We need 300 covers a year for the underside of a laboratory instrument, each of which must come off straight downward to bare the plugs of a circuit board. Measured from the instrument's vertical axis with x forward, the opening has a straight rear edge at x = −123 and parallel sides 250 mm apart up to x = −91; from there straight flanks run tangent to a nose of 69 mm radius round the axis, with 10.5 mm rounding at the shoulders. Four M3 threaded pillars end at x = −117 and −7, y = −57 and 45; the board above them, centred between them, sheds the heat of five motor drivers, and two 5 mm leads with plugs already fitted must leave at x = −115.5, y = 74 and 92 and be held against pulling, while the cover itself bears only its own weight.

A cover that carries nothing can be thin and flat: 1.5 mm 5052 sheet, laser-cut, its edges broken by a router, then powder coated.

The outline follows the opening with a gap of about 0.6 mm at the sides and 0.5 mm at the rear, so the plate drops out without tilting. Four 3.4 mm holes meet the pillars.

The leads' plugs won't pass a closed hole of their size. Each lead therefore has an 8 mm hole for a split grommet, open to the rear edge through a 5.5 mm slot. The 5 mm lead slides in sideways, and the grommet then grips it.

Under the board are 14 slots of 3 × 30 mm in two rows, which let air reach the drivers. They are narrow enough to keep fingers out.

CAD program (build123d, mm):

```python
"""Floor plate."""

from math import acos, atan2, cos, degrees, hypot, radians, sin, tan
from build123d import *

UP = (0, 0, 1)
HANGING = (Align.CENTER, Align.CENTER, Align.MAX)


def polar(radius, angle, centre=(0, 0)):
    return (centre[0] + radius * cos(radians(angle)), centre[1] + radius * sin(radians(angle)))


HALF_WIDTH = 128.5
X_SHOULDER = -90
NOSE_R = 72.5
Z_SKIRT = 65
Z_PAN = 164
WALL = 3.5
SKIRT_WALL = 2.3
SKIRT_DRAFT = 0.6
Z_PARTING = Z_PAN + WALL
COVER_T = 1.5
BOX_FRONT = -123
BOARD_AT = (-62, -6)
BOARD_L = 120
BOARD_W = 112
BOARD_HOLES = [(i * (BOARD_L / 2 - 5), j * (BOARD_W / 2 - 5)) for i in (-1, 1) for j in (-1, 1)]
STANDOFFS = [(BOARD_AT[0] + x, BOARD_AT[1] + y) for x, y in BOARD_HOLES]
GROMMETS = [(-115.5, 74), (-115.5, 92)]


def drill(bores):
    """Cuts the holes into the piece that is being built."""
    for b in bores:
        mouth = Plane(b.at, z_dir=-Vector(b.along))
        with Locations(mouth):
            Cylinder(b.d / 2, b.depth, align=HANGING, mode=Mode.SUBTRACT)
            if b.thread:
                Cylinder(b.thread / 2, b.thread_depth, align=HANGING, mode=Mode.SUBTRACT)
            if b.sink:
                Cone(0, b.sink / 2, b.sink / 2, align=HANGING, mode=Mode.SUBTRACT)
        if b.blind:
            with Locations(mouth.offset(-b.depth)):
                Cone(0, b.d / 2, b.d / 2 / tan(radians(59)), align=HANGING, mode=Mode.SUBTRACT)


def plan(inset, rear, rear_r=0):
    """The housing seen from above: a block whose flanks run tangent to the nose."""
    away = degrees(atan2(HALF_WIDTH, X_SHOULDER)) - degrees(acos(NOSE_R / hypot(X_SHOULDER, HALF_WIDTH)))
    half, nose = HALF_WIDTH - inset, NOSE_R - inset
    shoulder = (nose - half * sin(radians(away))) / cos(radians(away))
    with BuildSketch() as outline:
        with BuildLine():
            Polyline(polar(nose, away), (shoulder, half), (rear, half), (rear, -half), (shoulder, -half), polar(nose, -away))
            ThreePointArc(polar(nose, -away), (nose, 0), polar(nose, away))
        make_face()
        fillet([v for v in outline.vertices() if abs(v.X - shoulder) < 0.01], 14 - inset)
        if rear_r:
            fillet(outline.vertices().group_by(Axis.X)[0], rear_r)
    return outline.face()


ROOM_INSET = (Z_PARTING - Z_SKIRT) * tan(radians(SKIRT_DRAFT)) + SKIRT_WALL


def floor_plate_outline():
    """Goes on last, and drops straight out of the opening to bare the board's plugs; the two leads slide in through slots from the rear edge"""
    with BuildSketch() as flat:
        add(plan(ROOM_INSET + 0.7, BOX_FRONT + 0.5, 2))
        with Locations(STANDOFFS):
            Circle(1.7, mode=Mode.SUBTRACT)
        with Locations(GROMMETS):
            Circle(4, mode=Mode.SUBTRACT)
            Rectangle(12, 5.5, align=(Align.MAX, Align.CENTER), mode=Mode.SUBTRACT)
        with Locations(BOARD_AT), GridLocations(10, 44, 7, 2):
            SlotOverall(30, 3, rotation=90, mode=Mode.SUBTRACT)
    return flat.face()


outline = floor_plate_outline()
thickness = COVER_T
bores = ()

with BuildPart() as piece:
    extrude(outline, thickness, dir=UP)
    drill(bores)

result = piece.part
```
